The moving end of an energy chain has to be held on a robot's carriage. Datum: the top of the cable tray's floor, the tray's end edge, and the chain's middle line; distances count outward from the edge.

The chain is 180 mm wide and 56 mm high and leaves outward, with its underside 66 mm above the floor. Its end bracket covers 70 to 110 mm and takes two M6 screws at 90 mm, 60 mm to either side. A clamp for the cables, on an M10 stud, belongs at 46 mm on the middle line. The tray has two 7 mm holes 25 mm inside its edge, 60 mm to either side. Its lip stands 107 mm from the middle line. The chain presses down with 100 N at its bracket and pulls 150 N along the track, to and fro, all day. Yearly need: 300.

The chain sits 66 mm higher than the tray and wholly outside it, so the part is a step: a foot on the tray, an upright, and a shelf under the chain. One S235 sheet of 3.04 mm, laser-cut and bent twice, makes it without a weld.

It is 190 mm wide, 5 mm more than the chain on each side, and stays 12 mm off the tray's lip. The upright stands 13 mm clear of the tray's edge. The shelf runs out to 140 mm, past the bracket, and has two 7 mm holes for it and an 11 mm hole for the clamp's stud.

The weakest place is the foot, across its two holes. The load there is 100 N × 115 mm plus 150 N × 94 mm, up to the chain's mid height, or 26 N m. On 176 mm of sheet that makes 94 MPa, two fifths of the yield strength, which leaves room for a load that changes direction all day.

The part in OpenSCAD (millimetres):

```openscad
// Chain shoe. Outward is +Y and up is +Z.
//
// The tray's end edge lies at y = 430, the top of its floor at z = 336, and the chain's middle line at x = -645.

$fn = 96;

MIDDLE = [[0, 0]];

function grid(xs, ys) = [for (x = xs, y = ys) [x, y]];

SHEET = 3.04;
SLEEPER_T = 19.05;
TROUGH_Y = -645;
TROUGH_POST = 80;
TROUGH_Z = SLEEPER_T + TROUGH_POST;
CHAIN_R = 150;
CHAIN_MOVING_X = -500;
CHAIN_Z = TROUGH_Z + SHEET;
CHAIN_CLAMP_X = [330, -476];
TRAY_Z = 336;
CHAIN_BOLTS = grid([0], [-60, 60]);
SHOE_BOLTS = grid([-405], [TROUGH_Y - 60, TROUGH_Y + 60]);

SHOE_Z = CHAIN_Z + 2 * CHAIN_R;
SHOE_RADIUS = 4;  // inside of the folds
SHOE_X0 = TROUGH_Y - 95;
SHOE_X1 = TROUGH_Y + 95;
// line: the corners (y, z) of the sheet's middle
SHOE_LINE = [[385, TRAY_Z + SHEET / 2], [445, TRAY_Z + SHEET / 2],
             [445, SHOE_Z - SHEET / 2], [570, SHOE_Z - SHEET / 2]];

function arc(centre, r, from, to, steps = $fn / 4) =
    [for (i = [0 : steps])
        let (a = from + (to - from) * i / steps)
        centre + r * [cos(a), sin(a)]];

// Sheet that runs level, folds up, and folds level again
module folded_section(line, t, radius) {
    middle = radius + t / 2;
    low = line[1] + [-middle, middle];
    high = line[2] + [middle, -middle];
    polygon(concat(
        [line[0] - [0, t / 2]],
        arc(low, radius + t, -90, 0),
        arc(high, radius, 180, 90),
        [line[3] - [0, t / 2], line[3] + [0, t / 2]],
        arc(high, radius + t, 90, 180),
        arc(low, radius, 0, -90),
        [line[0] + [0, t / 2]]
    ));
}

module holes(points, d) {
    for (p = points)
        translate(p)
            cylinder(d = d, h = 3 * SHEET, center = true);
}

module across() {
    rotate([0, 0, -90]) children();
}

difference() {
    translate([SHOE_X0, 0, 0])
        rotate([90, 0, 90])
            linear_extrude(height = SHOE_X1 - SHOE_X0)
                folded_section(SHOE_LINE, SHEET, SHOE_RADIUS);

    across() {
        translate([0, 0, TRAY_Z])
            holes(SHOE_BOLTS, 7);
        translate([CHAIN_MOVING_X - 20, TROUGH_Y, SHOE_Z])
            holes(CHAIN_BOLTS, 7);
        translate([CHAIN_CLAMP_X[1], TROUGH_Y, SHOE_Z])
            holes(MIDDLE, 11);
    }
}
```
